The gantry's beam travels front to back, and a cable chain has to follow it. Design the arm that holds the chain's moving end; one a machine, 300 a year. Datum: the top face of the beam at its left end. The beam is 12 thick, with two M4 threads in the middle of that top face, 8 and 79 in from the end. The chain is 34 wide and 23 high, and runs front to back with its centre 39 outside the datum. Its end link bolts up against your underside with two M4, 13 apart across the chain and 12 forward of the beam's middle. Just below, a drive housing sticks out to the left, level with the beam's top; the chain must pass over it with 10 or more to spare. Behind the beam, from 40 in from the datum, a second cable chain lies 4 off the rear face and stands up to 12 above the beam's top. The chain's line has to be adjustable sideways to match its tray. A hand may press down on the outer end with 100 N.

The chain hangs under its seat, so the seat has to be higher than the beam by the chain's 23 mm plus clearance. I set it at 40 mm, which leaves 17 mm over the drive housing. A Z folded from one strip of S355 gives that step: laser-cut, two bends at 3.5 mm inside radius, nickel plated.

The strip is 36 mm wide and 2.28 mm thick. The foot lies on the beam, the riser stands just outside its end, and the top reaches 64 mm beyond the datum. A hand's 100 N there gives 6,400 N mm at the beam's end: 6,400 / (36 × 2.28² / 6) = 205 MPa, under the steel's 355. That counts the whole width, though, and only the rear 12 mm of it rests on the beam, so the rear carries more than its share. At least 21 mm of the width has to carry: 6,400 / (21 × 2.28² / 6) = 352 MPa. Before the rest are cut, the first bracket must take 100 N on its tip, screwed to a beam, and spring back fully; if it stays bent, the strip has to be thicker.

One slot 43 mm long across the top takes both chain screws, so the chain can be shifted sideways until it runs true into its tray. Slots in the foot let the bracket go 3 mm back, where it meets the second chain, but only 0.5 mm forward. Of the four slots, the rear two take the screws; the front two lie ahead of the beam, where there is nothing to screw into, and can be left out.

The model, in OpenSCAD:

```openscad
/* Chain bracket, drawn where it sits on the machine: left is -x, front is -y.
   The beam's left end lies at x = -202, the middle of its thickness at y = 55 and its top face at z = 334. */

$fn = 96;
eps = 0.01;

SIDES = [-1, 1];
LAND_Z = 58;
BASE_T = 10;
POST_H = 184;
SEAT_T = 12;
POST_TOP = BASE_T + POST_H;
Y_BED = POST_TOP + SEAT_T;
PLATE_T = 12;
FOOT_Z = Y_BED + LAND_Z;
BEAM_H = 58;
BEAM_Z = FOOT_Z + PLATE_T;
END_LINK_SCREW = [20, 6.5];
HANGER_T = 2.28;
HANGER_R = 3.5;  // inside of the bends
HANGER_X = [-266, -205.5, -113];  // left end, riser, right end
HANGER_Y = [26, 62];
HANGER_RISE = 40;
HANGER_SLOT_X = [-194, -123];
HANGER_SLOT_Y = 8.5;
HANGER_SLOT_L = 10;
HANGER_SLOT = [-258, -215];
CORNER_R = 4;
Y_CHAIN_MOVING = 23;
BEAM_TOP = BEAM_Z + BEAM_H;

SLOT_D = 4.5;  // M4 clearance
HANGER_TOP = BEAM_TOP + HANGER_RISE + HANGER_T;
HANGER_CHAIN_Y = Y_CHAIN_MOVING + END_LINK_SCREW[0];

function arc(centre, r, from, to, steps = $fn / 4) =
    [for (i = [0 : steps]) let (a = from + (to - from) * i / steps)
        centre + r * [cos(a), sin(a)]];

// The section of the bent strip, x across and z up
module band() {
    outer = HANGER_R + HANGER_T;
    riser = HANGER_X[1];
    upper = [riser + HANGER_T / 2 - outer, HANGER_TOP - outer];
    lower = [riser - HANGER_T / 2 + outer, BEAM_TOP + outer];
    left = HANGER_X[0] - eps;
    right = HANGER_X[2] + eps;

    polygon(concat(
        [[left, HANGER_TOP]],
        arc(upper, outer, 90, 0),
        arc(lower, HANGER_R, 180, 270),
        [[right, BEAM_TOP + HANGER_T], [right, BEAM_TOP]],
        arc(lower, outer, 270, 180),
        arc(upper, HANGER_R, 0, 90),
        [[left, HANGER_TOP - HANGER_T]]
    ));
}

// The outline from above, with its corners chamfered
module plan() {
    x0 = HANGER_X[0];
    x1 = HANGER_X[2];
    y0 = HANGER_Y[0];
    y1 = HANGER_Y[1];
    c = CORNER_R;

    polygon([
        [x0 + c, y0], [x1 - c, y0], [x1, y0 + c], [x1, y1 - c],
        [x1 - c, y1], [x0 + c, y1], [x0, y1 - c], [x0, y0 + c]
    ]);
}

// A slot along x, by its overall length
module slot(length, d) {
    hull()
        for (s = SIDES)
            translate([s * (length - d) / 2, 0])
                circle(d = d);
}

module slots() {
    for (x = HANGER_SLOT_X, s = SIDES)
        translate([x, (HANGER_Y[0] + HANGER_Y[1]) / 2 + s * HANGER_SLOT_Y])
            rotate(90)
                slot(HANGER_SLOT_L, SLOT_D);
    translate([(HANGER_SLOT[0] + HANGER_SLOT[1]) / 2, HANGER_CHAIN_Y])
        slot(HANGER_SLOT[1] - HANGER_SLOT[0], SLOT_D);
}

module hanger() {
    intersection() {
        translate([0, HANGER_Y[1] + eps, 0])
            rotate([90, 0, 0])
                linear_extrude(HANGER_Y[1] - HANGER_Y[0] + 2 * eps)
                    band();
        translate([0, 0, BEAM_TOP - 1])
            linear_extrude(HANGER_TOP - BEAM_TOP + 2)
                difference() {
                    plan();
                    slots();
                }
    }
}

hanger();
```
